This hollow shaft carries the motor's magnets in a robot joint and drives its strain-wave gear. Depths count from the joint's output face.

- Front ball bearing, 25 × 32 × 4 mm, depth 7 to 11; it must float along the shaft.
- Wave generator, bore 24.98 mm, gripping from 24 to 30.5.
- Rear bearing, same size, 30.5 to 34.5; it locates the shaft.
- Fixed opening of 30 mm just behind that bearing.
- Magnet ring, bore 47 mm, 38 to 47.
- Brake hub, bore 23.97 mm, 47.5 to 55.9, then an encoder ring, bore 24.04 mm, to 56.9.
- A cable tube of 18 mm diameter turns slowly inside the shaft.
- 2.3 N m peak, 4,800 rpm, indoors.
- 400 a year.

Six rings have to run true to each other at 4,800 rpm, so I make the shaft in one piece, turned from 42CrMo4 bar with its seats ground. It is 49.9 mm long. The diameters fall away on both sides of the magnet seat, so every ring slides on from its own end.

The rear bearing and wave generator share a 25.01 mm seat, which gives the generator 0.03 mm of grip. In front of it the journal drops to 24.99 mm, and the front bearing can float. A 27 mm collar backs the rear bearing and clears the 30 mm opening by 1.5 mm all round. The brake's seat is 24 mm. A grinding wheel always leaves a radius in a sharp corner, which can hold a ring off its shoulder. So this seat and the rear bearing's each end at their 27 mm collar in a relief groove 1 mm wide and 0.2 mm deep; that leaves 2.3 mm of wall at the brake's.

The bore is 19 mm, 0.5 mm clear of the cable tube, and leaves a 2.5 mm wall at the brake. The magnets sit on a solid flange of 46.96 mm, with 0.02 mm all round for adhesive. At 2.3 N m the bond carries 98 N over the 1,239 mm² between the chamfers, or 0.08 MPa.

The part in FreeCAD (millimetres):

```python
"""Large rotor shaft."""

import FreeCAD as App
import Part
from FreeCAD import Vector

tube, shaft, overhang = 18, 25, 5
unit_half, stack, rotor = 31, 9, 47
RACE = 11
RACE_WIDTH = 4
BRAKE = 7
SLIDE_FIT = 0.04
JOURNAL_FIT = 0.01

# Heights along a unit's axis.
foot = -2 * unit_half
board = foot + 3  # the driver board's front face
bulkhead = board + 4.5  # its front face, on which the brake stands inside the winding
middle = bulkhead + BRAKE + 0.5 + stack / 2
web = middle + stack / 2 + overhang + 2.5  # the front of the shield's web, and of the bearing in it
mouth = web + 0.5
motor_ring = board + 2.1

# The rotor shaft's ground faces as (radius, from, to): the brake's hub, the seat of rear bearing and wave generator, and the journal on which the front bearing floats.
hub, end, stop = (shaft - 1) / 2, motor_ring, bulkhead + BRAKE
tight, back, step = (shaft + JOURNAL_FIT) / 2, web - RACE_WIDTH, mouth + 6
sliding, top = (shaft - JOURNAL_FIT) / 2, -RACE + RACE_WIDTH

c, half = 0.3, stack / 2
bore, collar, seat = (tube + 1) / 2, shaft / 2 + 1, (rotor - SLIDE_FIT) / 2
wide, deep = 1, 0.2  # relief grooves for the grinding wheel, where the seats of rear bearing and brake meet their collars

corners = [
    (bore, top), (sliding - c, top), (sliding, top - c), (sliding, step),
    (tight, step), (tight, back + wide), (tight - deep, back + wide), (tight - deep, back),
    (collar, back), (collar, middle + half), (seat - c, middle + half),
    (seat, middle + half - c), (seat, middle - half + c), (seat - c, middle - half),
    (collar, middle - half), (collar, stop),
    (hub - deep, stop), (hub - deep, stop - wide), (hub, stop - wide),
    (hub, end + c), (hub - c, end), (bore, end),
]
points = [Vector(r, 0, z) for r, z in corners]
profile = Part.Face(Part.makePolygon(points + points[:1]))

result = profile.revolve(Vector(0, 0, 0), Vector(0, 0, 1), 360)
Part.show(result)
```
